A plain motor shaft must drive a propeller, with nothing machined into the shaft. This piece grips the shaft and carries the propeller and its nut. Distances run aft from the motor's end face.

- Shaft: 4 mm, 12 mm long, smooth.
- Drive washer, from 3 to 13 mm: its bore tapers from 8.9 to 7.7 mm over the first 5 mm and then runs straight.
- Propeller hub, from 13 to 22 mm, bore 6.05 mm.
- Nut, from 22 mm: M6, 8.5 mm of thread, 10.5 mm deep.
- Torque 0.33 N m at 12,000 rpm; thrust 15 N toward the motor.
- It must run true and come off again for a new propeller or motor.
- Outdoor use, grass and dust. 3,000 a year.

The nut can do both jobs if it pulls a slit cone into the washer. The collet is turned from aluminium 6061-T6 in one piece: a 10 mm cone from 9.4 to 7 mm, then an M6 stud 18 mm long. Only its last 10 mm are threaded; it stays plain where the slits end, since a thread there would leave about 4 mm² of metal. The bore for the shaft is 4 mm and 12 mm deep.

Two crossed saw cuts, 0.8 mm wide and 12 mm long, make four jaws. They run 2 mm past the cone so that the jaws can bend. The washer presses only near their free ends.

To hold 0.33 N m on a 4 mm shaft takes 165 N of friction, or 1,100 N of grip at a coefficient of 0.15. On this taper the nut must pull with about 300 N. The weakest section, where slits and bore enter the stud, has 12.5 mm², so it sees 24 MPa.

The stud reaches 7 mm into the nut. Thrust pushes the washer further on to the cone and so adds grip.

CAD program (CadQuery, mm):

```python
"""Collet. The nut draws its slit cone into the drive washer, which closes it on the motor's shaft.
z runs aft from the cone's open end, which lies 1 mm aft of the motor's end face."""

import math
import cadquery as cq

MOTOR_SHAFT = 4
MOTOR_STUB = 12
STUD_D = 6
STUD_L = 18
STUD_CHAMFER = 0.8
CONE_D = (9.4, 7)
CONE_L = 10
SLIT_W = 0.8
SLIT_L = 12
EDGE_BREAK = 0.3
UP = (True, True, False)


def tan(degrees):
    return math.tan(math.radians(degrees))


def cone_radius(z):
    return (CONE_D[0] + (CONE_D[1] - CONE_D[0]) * z / CONE_L) / 2


def turned(profile):
    """A solid of revolution about z from points of radius and height."""
    return cq.Workplane("XZ").polyline(profile).close().revolve(360, (0, 0, 0), (0, 1, 0))


def drilled(diameter, depth, mouth):
    """A blind hole from z = 0 upward, with the drill's point and a chamfer to the radius mouth."""
    r = diameter / 2
    return turned([(0, 0), (mouth, 0), (r, mouth - r), (r, depth), (0, depth + r / tan(59))])


stud, end = STUD_D / 2, CONE_L + STUD_L
slit = cq.Workplane("XY").box(2 * CONE_D[0], SLIT_W, SLIT_L, centered=UP)
collet = (
    turned([(0, 0), (cone_radius(0), 0), (cone_radius(CONE_L), CONE_L), (stud, CONE_L), (stud, end - STUD_CHAMFER), (stud - STUD_CHAMFER, end), (0, end)])
    .cut(drilled(MOTOR_SHAFT, MOTOR_STUB, MOTOR_SHAFT / 2 + EDGE_BREAK))
    .cut(slit)
    .cut(slit.rotate((0, 0, 0), (0, 0, 1), 90))
)

result = collet
```
